Please design the rotor of a 970 W vane motor: 0.6 N m running, 1.3 N m at stall, up to 17,850 rpm, in oil mist.

Stations run rearward from the front end plate's face; the rear plate's face is at 54 mm. The cylinder's bore is 34.1 mm and its centre lies 2 mm off the rotor's axis. Want 0.05 mm where rotor and bore come closest, 0.05 mm at the front plate and 0.02 mm at the rear.
- Front: 12 mm bearing from −12 to −4 mm with a loose spacer behind it; a 3/8-24 UNF coupling ends at −22 mm.
- Rear: 10 mm bearing from 58 to 66 mm with a loose ring ahead of it, clamped by a governor on M8 × 1 left-hand.
- Four vanes, 3 mm thick and 8.4 mm high, must slide out 4 mm and stay guided.

Air pushes the rotor forward with 220 N. 500 a year.

The bore comes within 17.05 − 2 = 15.05 mm of the axis, so a 30 mm body gives the 0.05 mm seal. Its length is 53.93 mm, which leaves the two end gaps.

The vanes rub in their slots at every turn, so I use 16MnCr5: turned, slotted, case hardened between the threads, then ground. The threads stay soft and tough.

The slots are 3.1 mm wide, and their floors lie 6.3 mm from the axis. A vane fully in has 0.3 mm under it; fully out, its middle still has 4.4 mm in the slot. The floors also clear the 12 mm journal, so a saw can run straight through from end to end.

The shoulders at both ends of the body take the spacer and the ring. The thinnest driven section is the 7.9 mm groove behind the front thread, where stall torque gives only 13 MPa.

The model, in build123d:

```python
"""Rotor. Z runs rearward from its front end, so the front end plate's face is at Z = 22.

Names in _S are distances behind the sander's spindle axis; on that count the plate's face is CYLINDER_S = 76.
"""

from math import dist
from build123d import *

EDGE = 0.4  # lead-in on shaft ends and bores
B6000 = (10, 26, 8, 15.1)
B6001 = (12, 28, 8, 17.1)
COUPLING_THREAD = (9.525, 25.4 / 24)  # 3/8-24 UNF
GOVERNOR_THREAD = (8, 1)
RELIEF = 1.7  # length of a fine thread's run-out groove
ROTOR_D = 30
CYLINDER_L = 54
FRONT_GAP, REAR_GAP = 0.05, 0.02  # rotor to end plates at rest; under the air's thrust the rear bearing gives 0.02, which leaves 0.03 and 0.04
VANES = 4
SLOT_W = 3.1
SLOT_R = 6.3
COUPLING_L = 10
THREAD_UNDER = 1.2
PINION_SEAT_S = 27
COUPLING_S = PINION_SEAT_S + 2 * B6001[2]
ROTOR_COUPLING_S = COUPLING_S + COUPLING_L + 1
FRONT_BEARING_S = ROTOR_COUPLING_S + COUPLING_L
CYLINDER_S = FRONT_BEARING_S + B6001[2] + 4
REAR_PLATE_S = CYLINDER_S + CYLINDER_L
REAR_BEARING_S = REAR_PLATE_S + 4
GOVERNOR_S = REAR_BEARING_S + B6000[2]
ROTOR_S = ROTOR_COUPLING_S


def contour(*rows, start=0.0, bore=False):
    """A turned outline as (radius, z), rising from start. A row is (diameter, z where it ends[, chamfer]); two diameters make a cone."""
    corners, z = [], start
    for d, end, *edge in rows:
        first, last = d if isinstance(d, tuple) else (d, d)
        size = edge[0] if edge else EDGE * (first == last)
        corners += [(first / 2, z, size), (last / 2, end, size)]
        z = end
    side, points = -1 if bore else 1, []
    for k, (r, z, size) in enumerate(corners):
        beside = k + 1 if k % 2 else k - 1
        step = side * (r - corners[beside][0]) if 0 <= beside < len(corners) else r
        size = min(size, step if step < 1.3 else 0.8 * step)
        if size > 0.05:
            points += [(r, z - size), (r - side * size, z)] if k % 2 else [(r - side * size, z), (r, z + size)]
        else:
            points.append((r, z))
    return [p for k, p in enumerate(points) if k == 0 or dist(p, points[k - 1]) > 1e-6]


def half_section(outside, inside=(), plane=Plane.XZ):
    """The section between two contours. A bore that stops short of an end is blind."""
    low, high = outside[0][1], outside[-1][1]
    inside = list(inside)
    if not inside or inside[0][1] > low + 1e-6:
        inside = [(0, low)] + ([(0, inside[0][1])] if inside and inside[0][0] else []) + inside
    if inside[-1][1] < high - 1e-6:
        inside += ([(0, inside[-1][1])] if inside[-1][0] else []) + [(0, high)]
    with BuildSketch(plane) as section:
        with BuildLine():
            Polyline(*outside, *reversed(inside), close=True)
        make_face()
    return section.sketch


def root_of(thread):
    """The diameter of the run-out groove behind a male thread."""
    return round(thread[0] - 1.5 * thread[1], 1)


ROTOR_FRONT, ROTOR_BACK = CYLINDER_S + FRONT_GAP - ROTOR_S, REAR_PLATE_S - REAR_GAP - ROTOR_S
ROTOR_SEAT, ROTOR_TAIL = FRONT_BEARING_S + THREAD_UNDER - ROTOR_S, GOVERNOR_S - EDGE - ROTOR_S
ROTOR_L = ROTOR_TAIL + RELIEF + GOVERNOR_THREAD[0]
ROTOR_OUTSIDE = contour((COUPLING_THREAD[0], ROTOR_SEAT - RELIEF, 0.7), (root_of(COUPLING_THREAD), ROTOR_SEAT, 0), (B6001[0], ROTOR_FRONT), (ROTOR_D, ROTOR_BACK, 0),
                        (B6000[0], ROTOR_TAIL, 0.3), (root_of(GOVERNOR_THREAD), ROTOR_TAIL + RELIEF, 0), (GOVERNOR_THREAD[0], ROTOR_L, 0.7))

with BuildPart() as rotor:
    revolve(half_section(ROTOR_OUTSIDE), Axis.Z)
    with BuildSketch():
        with PolarLocations(SLOT_R, VANES):
            Rectangle(ROTOR_D / 2, SLOT_W, align=(Align.MIN, Align.CENTER))
    extrude(amount=ROTOR_L, mode=Mode.SUBTRACT)

result = rotor.part
```
